The encoder of a robot's servo motor sits on the outside of the motor's rear wall. A cap has to shield it from spray, stone slurry and knocks; on one of the four motors per robot it is the most exposed part of all. That makes 800 caps a year.

- Seat: a flat wall, clear to a radius of 60 all round, with four M4 threads, 8 deep, on a circle of 101.
- Under the cap: encoder 56 across and 20 high; a lead that comes out of the wall 36 from the axis, through a hole of 5, and bends into the encoder's side.
- The screws are driven straight from behind, with heads 7 across.
- The joint gets liquid gasket.
- Fitters take the cap off in the field when they change an encoder.

Sizes in mm.

A round cap has no corner to catch a knock and is a plain turning job, so I make it from 6061-T6 bar and drill four holes.

The lead's hole reaches 38.5 from the axis, which sets the inside: 84 across, or 42 in radius. With 3 mm of wall the body is 90. The room is 33 deep, 13 more than the encoder, so the lead can bend without pressing on the cap. The end is 4 thick, because it takes the direct knocks, and its edge has a 3 mm chamfer.

The rim is 112 across and 4 thick. The screw circle of 101 puts the heads midway between body and rim edge, with 2 mm free on either side for the tool. The bore's mouth has a 0.5 mm chamfer, so the flat ring runs from 85 to 112 and gives the liquid gasket 13.5 mm of width, except at the screws.

The part in CadQuery (millimetres):

```python
"""Encoder cap."""

import cadquery as cq

LEAD = 0.5
CLEARANCE = {2.5: 2.9, 3: 3.4, 4: 4.5, 5: 5.5, 6: 6.6, 8: 9, 10: 11, 12: 13.5, 16: 18, 20: 22}

CAP_D, CAP_HEIGHT, CAP_WALL, CAP_RIM_D, CAP_RIM = 90, 37, 3, 112, 4

CAP_PROFILE = [(CAP_RIM_D / 2, 0), (CAP_RIM_D / 2, CAP_RIM - LEAD), (CAP_RIM_D / 2 - LEAD, CAP_RIM), (CAP_D / 2, CAP_RIM), (CAP_D / 2, CAP_HEIGHT - 3), (CAP_D / 2 - 3, CAP_HEIGHT)]

cap = (
    cq.Workplane("XZ")
    .polyline([(0, 0), *CAP_PROFILE, (0, CAP_HEIGHT)])
    .close()
    .revolve(360, (0, 0), (0, 1))
)

# A round, flat-bottomed recess with a lead-in.
cap = (
    cap.faces("<Z")
    .workplane(origin=(0, 0, 0))
    .hole(CAP_D - 2 * CAP_WALL, CAP_HEIGHT - CAP_WALL - 1)
    .faces("<Z")
    .edges(cq.selectors.RadiusNthSelector(0))
    .chamfer(LEAD)
)

cap = (
    cap.faces("<Z")
    .workplane(origin=(0, 0, 0))
    .polarArray(101 / 2, 45, 360, 4)
    .hole(CLEARANCE[4], CAP_RIM)
)

result = cap
```
